Users of an indoor robot set instruments and boxes on this load surface, tie or screw them down anywhere, and pass leads through it. It rests on six hexagonal stand-offs, 13 mm across flats, at x = ±195 mm and y = 0 and ±286 mm from its centre, each with an M6 screw from above, and at one end a sensor shelf begins at y = -311 mm. The load is 130 kg, spread out, with 770 N along y in a hard stop; the surface should offer at least 350 x 550 mm and weigh little, and 50 are made a year.

A plain 5 mm steel sheet of 410 x 620 mm would weigh 10 kg. I cut 84 holes of 40 mm into it at a 50 mm pitch, which saves 4.1 kg and leaves room for straps and leads. Between and around them go 104 holes of 5 mm for fixing equipment. One laser program cuts everything, and powder coat protects it.

The worst section is the row of holes down the middle, where 140 mm of the 620 mm remains. With 1,300 N spread evenly the moment there is 60 N m, and 140 x 5² / 6 = 583 mm³ gives 103 MPa on average. S355 leaves margin for the peaks beside the holes. A full load on one small foot in the middle would double the average, so such loads need a spreader.

The outermost large holes end 25 mm short of the side screws' centres, so each stand-off bears on solid plate. The end stays 1 mm clear of the shelf.

The model, in build123d:

```python
"""Deck."""

from build123d import *

POST_X = 195
POST_Y = 286
DECK_W = 410
DECK_L = 620
DECK_T = 5
DECK_PITCH = 50
DECK_HOLES = (7, 12)
DECK_HOLE_D = 40
DECK_FIXING_D = 5
CLEAR = {3: 3.4, 4: 4.5, 5: 5.5, 6: 6.6, 8: 9}


def circles(points, d):
    with Locations(*points):
        Circle(d / 2, mode=Mode.SUBTRACT)


POSTS = [(i * POST_X, j * POST_Y) for i in (-1, 1) for j in (-1, 0, 1)]

with BuildPart() as part:
    with BuildSketch():
        RectangleRounded(DECK_W, DECK_L, 2)
        with GridLocations(DECK_PITCH, DECK_PITCH, *DECK_HOLES):
            Circle(DECK_HOLE_D / 2, mode=Mode.SUBTRACT)
        with GridLocations(DECK_PITCH, DECK_PITCH, DECK_HOLES[0] + 1, DECK_HOLES[1] + 1):
            Circle(DECK_FIXING_D / 2, mode=Mode.SUBTRACT)
        circles(POSTS, CLEAR[6])
    extrude(amount=DECK_T)

result = part.part
```
